- Keel and tail boom of a table-top toy helicopter, one piece for both uses.
- Datum: middle of the beam, x along it. Neighbours use 8 mm holes on a 10 mm grid, all in one direction.
- As keel: pins enter from above at x -30, 10, 20 and 50.
- As boom: pins enter from below at x -50 and -20, and the tail post's 4.5 mm peg from above at x 50. A deck's edge stands at x -55.
- Pins reach 5.3 mm into the beam and have an 8.5 mm bead at the joint, 0.35 mm high on each side. Axle collars of 8.5 mm should also sink in.
- Beams lie side by side on the grid.
- Each pin is pushed in by hand with about 25 N, the beam supported beneath.
- 80,000 a year; up to 60 °C.

Neighbours reach from x -50 to 50 on a 10 mm grid, which gives eleven through holes. The section is 10 x 10 mm so that beams can lie side by side. The length is 109.8 mm, which keeps the end 0.1 mm clear of the deck.

With every hole in one direction, a two-plate mould without slides will do. I part it at half height, where the core pins meet, and draft the sides both ways. The holes narrow from each mouth to about 7.9 mm in the middle. A recess 8.8 mm wide and 0.8 mm deep takes the bead or a collar, so that beams close face to face.

ABS is stiff enough and keeps its shape at 60 °C. The corners between holes would be thick lumps, so three-cornered pockets go in from both faces and leave a 1.2 mm web.

The part in CadQuery (millimetres):

```python
"""Long beam."""

from math import radians, tan
import cadquery as cq

PITCH = 10
HOLE = 8
MOUTH, MOUTH_FLOOR, MOUTH_DEPTH = 8.8, 8.75, 0.8  # recess for the collars of pins and axles
DRAFT = 0.5
SLOPE = tan(radians(0.8))  # holes narrow from each mouth
RELIEF = 0.1  # at each end, keeps the beam clear of the deck
LONG_HOLES = 11
CORING_WIDTH, CORING_FROM, CORING_TO = 2.6, 1.9, 4  # three-cornered pockets between the holes
CORING_WEB = 1.2


def both_ways(profile):
    """A profile and its mirror image about height 0."""
    return profile + [(r, -z) for r, z in reversed(profile) if z]


def kit_hole(height=PITCH):
    """Cutter for a through hole with a recess at both mouths."""
    r, face = HOLE / 2, height / 2
    profile = [
        (r - SLOPE * face, 0),
        (r - SLOPE * MOUTH_DEPTH, face - MOUTH_DEPTH),
        (MOUTH_FLOOR / 2, face - MOUTH_DEPTH),
        (MOUTH / 2, face),
        (0, face),
    ]
    return cq.Workplane("XZ").polyline(both_ways(profile)).close().revolve(360, (0, 0), (0, 1))


def coring(height=PITCH):
    """Cutter for the three-cornered pockets at both sides of the web between two holes, from both faces."""
    return (
        cq.Workplane("XY", origin=(0, 0, -height / 2))
        .polyline([(0, CORING_FROM), (CORING_WIDTH / 2, CORING_TO), (-CORING_WIDTH / 2, CORING_TO)])
        .close()
        .extrude((height - CORING_WEB) / 2, taper=DRAFT)
        .mirror("XY", union=True)
        .mirror("XZ", union=True)
    )


def in_row(cutter, count):
    """Copies of a cutter on the kit's pitch, about 0."""
    shape = cutter.val()
    return (
        cq.Workplane("XY")
        .rarray(PITCH, PITCH, count, 1)
        .eachpoint(lambda place: shape.moved(place))
    )


# drafted both ways from its parting line
beam = (
    cq.Workplane("XY")
    .rect(LONG_HOLES * PITCH - 2 * RELIEF, PITCH)
    .extrude(PITCH / 2, both=True, taper=DRAFT)
    .cut(in_row(kit_hole(), LONG_HOLES))
    .cut(in_row(coring(), LONG_HOLES - 1))
)

result = beam
```
